Softens the last touch between an air cylinder's piston and its end cap.

- Cap: a flat end face about 62.3 mm across, in a 63 mm bore. It has a ring groove between diameters 46 and 56, 6 mm deep, with walls drafted 2° and 1 mm floor radii.
- A 2 mm air hole opens in the groove 24.4 mm from the axis, 10.5° off the cap's diagonal. It must stay open.
- Piston: a flat 62.4 mm face that stops 1.2 mm from the cap's face. A 28 mm boss on it passes through the middle.
- At the stop, most of the piston's face must still feel incoming air.
- Force: 4.7 kN at proof pressure. Air rushes past in both directions.
- No loose fasteners inside the bore.
- 60,000 a year, −10 to 60 °C.

TPU is soft enough for a stop and moulds in a straight pull, parted at the floor of the vents.

The landing ring is 1.2 mm thick and 62 mm across. Eight vents, 9 mm wide and 0.4 mm deep, divide it into pads that cover only about 16% of the bore's area, so air reaches the rest. Some 340 mm² of pad lies directly over the cap's outer rim: 4,676 / 340 = 14 MPa at proof pressure.

The groove does the holding. A 5 mm skirt, 56.1 mm outside, presses on its outer wall. Eight 2 mm ribs reach inward and are squeezed 0.3 mm against the inner wall. The skirt stops 1 mm short of the groove's floor, clear of its radii. With a rib on each diagonal, the next one 45° on, the air hole lies open between two ribs.

The model, in build123d:

```python
"""Bumper."""

from math import radians, tan
from build123d import *

EDGE = 0.5
OUTER_DRAFT = 1
INNER_DRAFT = 2
COLLAR_D, MOAT_D = 46, 56
BUMPER_D, BUMPER_T = 62, 1.2
BUMPER_BORE, BUMPER_SKIRT, SKIRT_D = 52.5, 5, MOAT_D + 0.1
PADS, VENT_W, VENT_DEPTH = 8, 9, 0.4  # air reaches the whole piston between the pads
GRIP_W, GRIP_PRESS = 2, 0.3  # a rib under each pad is squeezed across the moat
DOWN = (Align.CENTER, Align.CENTER, Align.MAX)


def half_section(*corners):
    """The sketch of a round feature, from (diameter, z) corners."""
    with BuildSketch(Plane.XZ) as sketch:
        with BuildLine():
            Polyline([(d / 2, z) for d, z in corners], close=True)
        make_face()
    return sketch.sketch


def taper(length, angle):
    """What a diameter changes by over a drafted length."""
    return 2 * length * tan(radians(angle))


skirt, rib_tip = SKIRT_D - taper(BUMPER_SKIRT, INNER_DRAFT), COLLAR_D / 2 - GRIP_PRESS
rib_l, web = MOAT_D / 2 - EDGE - rib_tip, BUMPER_T - VENT_DEPTH
with BuildPart() as bumper:
    with BuildSketch(Plane.XY.offset(web)):
        with PolarLocations(rib_tip + rib_l / 2, PADS):
            Rectangle(rib_l, GRIP_W)
    extrude(amount=-web - BUMPER_SKIRT, taper=INNER_DRAFT)
    chamfer(bumper.edges().group_by(Axis.Z)[0].sort_by(lambda edge: edge.center().length)[:PADS], EDGE)
    revolve(half_section((BUMPER_BORE, BUMPER_T), (BUMPER_D, BUMPER_T), (BUMPER_D, 0), (SKIRT_D, 0), (skirt, -BUMPER_SKIRT),
                         (BUMPER_BORE + taper(BUMPER_SKIRT, OUTER_DRAFT), -BUMPER_SKIRT), (BUMPER_BORE, web)))
    with Locations((0, 0, BUMPER_T)), PolarLocations(MOAT_D / 2, PADS, 180 / PADS):
        Box(BUMPER_D - BUMPER_BORE, VENT_W, VENT_DEPTH, align=DOWN, mode=Mode.SUBTRACT)

result = bumper.part
```
